The tube forms the middle of a high-vacuum pump's casing, between a skirt ring below and an inlet flange above, both of stainless 304. Measured from the skirt's top face, the skirt has a recess 228 mm across and 2 mm deep, with a 218 mm bore below it whose edge is bevelled 4 mm wide and 2.5 high; the flange has a recess 230.1 mm across with its flat floor 190 mm up, and spacer rings 217.6 mm across must drop through the finished casing. Both joints must be vacuum-tight without pockets toward the inside, and carry 1 bar from outside, a 60 kN axial pull and, if the rotor jams, 26 kN m of torque; 400 are needed a year.

Torque governs here, not vacuum. With a 230 mm outside and 218 mm bore the wall is 6 mm, and 26 kN m shears it at 26 × 10⁶ / (2π × 112² × 6) = 55 MPa. The axial pull adds 60,000 / 4,220 = 14 MPa, and 1 bar only about 2 MPa round the wall.

I turn it from 304, the same steel as both neighbours, so it can be TIG welded to them. A 2 mm lip, 227.9 mm across, centres it in the skirt; the plain top end enters the flange. Both inner edges are bevelled 4 mm deep, so the welds are laid from inside and leave no crack open to the vacuum. At that depth they shear at about 84 MPa. The bore keeps 1 mm of stock a side until after welding and is then finished together with the neighbours, which removes the distortion. The program shows it finished, at 218 mm; turn it to 216 mm first, with the bevels run on to that bore.

CAD program (FreeCAD, mm):

```python
"""Casing tube, as finished after welding; its bore is first turned 1 mm a side smaller."""

import FreeCAD as App
import Part
from FreeCAD import Vector

PLAY = 0.05
INLET_Z = 330
TUBE_R = 115
BORE_R = 109
SOCKET = 2
SEAM_Z, BEVEL = 126, (4, 2.5)  # depth and height of the weld's bevel at the skirt; the one at the flange is as high as it is deep
FLANGE_T = 16
FLANGE_Z = INLET_Z - FLANGE_T
NEST = 2

lip_r, top, (deep, wide) = TUBE_R - 1 - PLAY, FLANGE_Z + SOCKET - SEAM_Z, BEVEL

corners = [(BORE_R, wide - NEST), (BORE_R + deep, -NEST), (lip_r, -NEST), (lip_r, 0), (TUBE_R, 0),
           (TUBE_R, top), (BORE_R + deep, top), (BORE_R, top - deep)]
points = [Vector(r, 0, z) for r, z in corners]
section = Part.Face(Part.makePolygon(points + points[:1]))

result = section.revolve(Vector(0, 0, 0), Vector(0, 0, 1), 360)
Part.show(result)
```
